- Finger key that starts filling or dispensing on an electronic pipette. Two sit side by side in a trough of the head's front.
- Each has 18.3 mm of width, 12.9 mm of height and 2.2 mm of depth. Datum: the trough's floor, at the middle of this space's lower edge.
- A rubber stub, 7 x 3 mm, stands 1 mm out of the floor at 3 mm up. Pushing it in about 0.5 mm closes a 1.6 N switch.
- The floor is 1.28 mm thick. At the upper end it has a groove, 15.2 mm wide and 0.3 mm deep, from 10.9 to 12.6 mm up. Two 1.5 mm holes go through it, at ±3.5 mm across and 11.75 mm up. Behind each is a free space 3 mm across and 0.6 mm deep.
- Finger force stays under 6 N. Expect up to 1,000 presses a battery charge, some of them hard.
- 4 to 40 °C; wiped with 70% ethanol.
- 6,000 a year.

Polypropylene survives repeated bending, so the trigger is one moulding that flexes on its own leaf and needs no pivot.

The paddle is 17.8 x 12.1 mm and flush with the head. A groove underneath thins it to 0.75 mm over a length of 4 mm, while the top stays smooth for wiping. The free edge is 8.3 mm from the leaf's middle. Bending the leaf takes about 2 N there (1300 MPa x 0.63 mm⁴ x 0.085 / 4 mm / 8.3 mm). The switch adds 1.6 x 5.9 / 8.3 = 1.1 N, which leaves room under 6 N for the rubber.

A hard press ends on the trough's floor after 1 mm. The leaf's surface then stretches by 0.375 x (1 / 8.3) / 4 = 1.1%, which PP stands.

The root, 15 mm wide, sits in the groove and takes the bending. Two 1.4 mm pegs pass through the floor and are heat-staked to heads 2.6 mm across and 0.5 mm high, which fit the space behind. Heads moulded on the pegs couldn't pass the 1.5 mm holes. So the mould makes plain pegs, 2.9 mm long with the same 1° draft: 1.9 mm stands out behind the floor, enough for the head (1.9 x 1.39 mm² = 0.5 x 5.28 mm² = 2.64 mm³).

The part in build123d (millimetres):

```python
"""Trigger, drawn as moulded, with plain pegs. A paddle on a leaf, whose root is heat-staked into the trough's floor; its free edge stops on that floor.
x runs across, y up and z out of the head; the brief's datum lies at (0, 222.8, 7.3)."""

from math import radians, tan
from build123d import *

WALL = 1.6
DRAFT = 1
PLAY = 0.1
FACE = 9.5
TRIGGER_Y = 223.4
TRIGGER_TOP = 235.5
TROUGH = 7.3
PADDLE_WIDE, PADDLE_Z = 17.8, 8.3
ROOT_Y, ROOT_HALF, ROOT_Z, LEAF, LEAF_THICK = 233.7, 7.5, TROUGH - 0.3, 4, 0.75
PEG, PEG_OUT, PEGS = 1.4, 1.9, [(s * 3.5, 234.55) for s in (-1, 1)]
TRIGGER_HINGE = ROOT_Y - LEAF / 2
FLAP_Z = TROUGH - 0.8 * WALL
CUT = Mode.SUBTRACT
UP = (Align.CENTER, Align.CENTER, Align.MIN)


def pad(x0, x1, y0, y1, z0, z1, mode=Mode.ADD, draft=DRAFT):
    """Feature: a rectangular pad or pocket that narrows from z0 to z1."""
    root = Plane(((x0 + x1) / 2, (y0 + y1) / 2, z0), x_dir=(1, 0, 0), z_dir=(0, 0, z1 - z0))
    extrude(Face.make_rect(abs(x1 - x0), abs(y1 - y0), root), abs(z1 - z0), taper=draft, mode=mode)


def posts(places, d, z0, z1, mode=Mode.ADD, draft=DRAFT):
    """Feature: round bosses or holes that narrow from z0 to z1."""
    high = abs(z1 - z0)
    with Locations(*[Location((x, y, z0), (0 if z1 > z0 else 180, 0, 0)) for x, y in places]):
        if draft:
            Cone(d / 2, d / 2 - high * tan(radians(draft)), high, align=UP, mode=mode)
        else:
            Cylinder(d / 2, high, align=UP, mode=mode)


with BuildPart() as trigger:
    pad(-PADDLE_WIDE / 2, PADDLE_WIDE / 2, TRIGGER_Y, TRIGGER_TOP, PADDLE_Z, FACE)
    fillet(trigger.edges().group_by(Axis.Z)[-1], 0.3)
    with BuildSketch(Plane.YZ):  # leaf, root and pegs
        with Locations((TRIGGER_HINGE, FACE - LEAF_THICK - 1)):
            RectangleRounded(LEAF, 2, 0.4)
    extrude(amount=PADDLE_WIDE, both=True, mode=CUT)
    pad(-ROOT_HALF, ROOT_HALF, ROOT_Y, TRIGGER_TOP - PLAY, PADDLE_Z, ROOT_Z)
    posts(PEGS, PEG, ROOT_Z, FLAP_Z - PEG_OUT)  # what stands out behind the floor is staked to a head, 2.6 x 0.5

result = trigger.part
```
